- Carries the toothed cam of a plate lifting clamp between two side walls.
- Walls: 30 mm apart inside, 10.5 mm thick at the shaft, with 16 mm bores reamed in line.
- Cam: 14 mm wide, in the middle, with a 16 mm bore; loose washers fill the space on either side.
- Load: 19 kN across the shaft from the cam, 38 kN at proof, with no permanent set.
- The cam rocks through about 60°, greased, outdoors.
- It goes in from one side, after the cam is in place, and must come out again with hand tools when the cam is worn.

With the walls' reactions taken at mid-thickness, each half load of 9.5 kN bends the shaft over 16.75 mm. On a 15.8 mm diameter that is 9,500 × 16.75 / 387 = 411 MPa, or about 820 at proof. Soft steel would bend, so I use 42CrMo4, hardened.

The shaft is 0.2 mm under its bores and free to turn in walls and cam alike, which spreads the wear round it. A head, 20 mm across and 5 mm high, stops it at one wall. Beyond the other wall a 4 mm cross hole takes a spring pin, which a punch drives out. The hole lies 54.2 mm from the head, which leaves 1.2 mm of end play.

The shank is 60 mm long, with a 1 mm chamfer to lead it through walls, washers and cam. It is turned, cross-drilled while soft, hardened and ground; a centre hole in the tip supports it for that.

The part in OpenSCAD (millimetres):

```openscad
// Cam shaft. Z is 0 under the head.

$fn = 96;

GAP = 30;
PLATE_T = 6;
RIB_H = 4.5;
SHAFT_HEAD_D = 20;
SHAFT_HEAD_H = 5;
SPOT_D = 6;
SPOT_DEPTH = 0.3;
SHAFT_D = 16;
SHAFT_L = 60;  // cross-pinned outside the far plate
CENTRE_DEPTH = 2.5;  // centre hole in the tip
SHAFT_PLAY = 0.2;
EDGE = 0.5;
TIP_EDGE = 1;
ROLL_PIN = 4;
RIB_Y = GAP / 2 + PLATE_T + RIB_H;
SHAFT_PIN_Y = RIB_Y + ROLL_PIN / 2 + 1.2;
eps = 0.01;

module head() {
    r = SHAFT_HEAD_D / 2;
    difference() {
        rotate_extrude()
            polygon([
                [0, 0],
                [r, 0],
                [r, SHAFT_HEAD_H - EDGE],
                [r - EDGE, SHAFT_HEAD_H],
                [0, SHAFT_HEAD_H]
            ]);
        translate([0, 0, SHAFT_HEAD_H - SPOT_DEPTH])
            cylinder(d = SPOT_D, h = SPOT_DEPTH + eps);
    }
}

module shaft() {
    r = (SHAFT_D - SHAFT_PLAY) / 2;
    rotate_extrude()
        polygon([
            [0, -SHAFT_L],
            [r - TIP_EDGE, -SHAFT_L],
            [r, -SHAFT_L + TIP_EDGE],
            [r, eps],  // runs into the head
            [0, eps]
        ]);
}

module centre() {
    h = CENTRE_DEPTH + eps;
    translate([0, 0, -SHAFT_L - eps])
        cylinder(r1 = h * tan(30), r2 = 0, h = h);
}

module pin_hole() {
    translate([0, 0, -RIB_Y - SHAFT_PIN_Y])
        rotate([90, 0, 0])
            cylinder(d = ROLL_PIN, h = 2 * SHAFT_D, center = true);
}

difference() {
    union() {
        head();
        shaft();
    }
    centre();
    pin_hole();
}
```
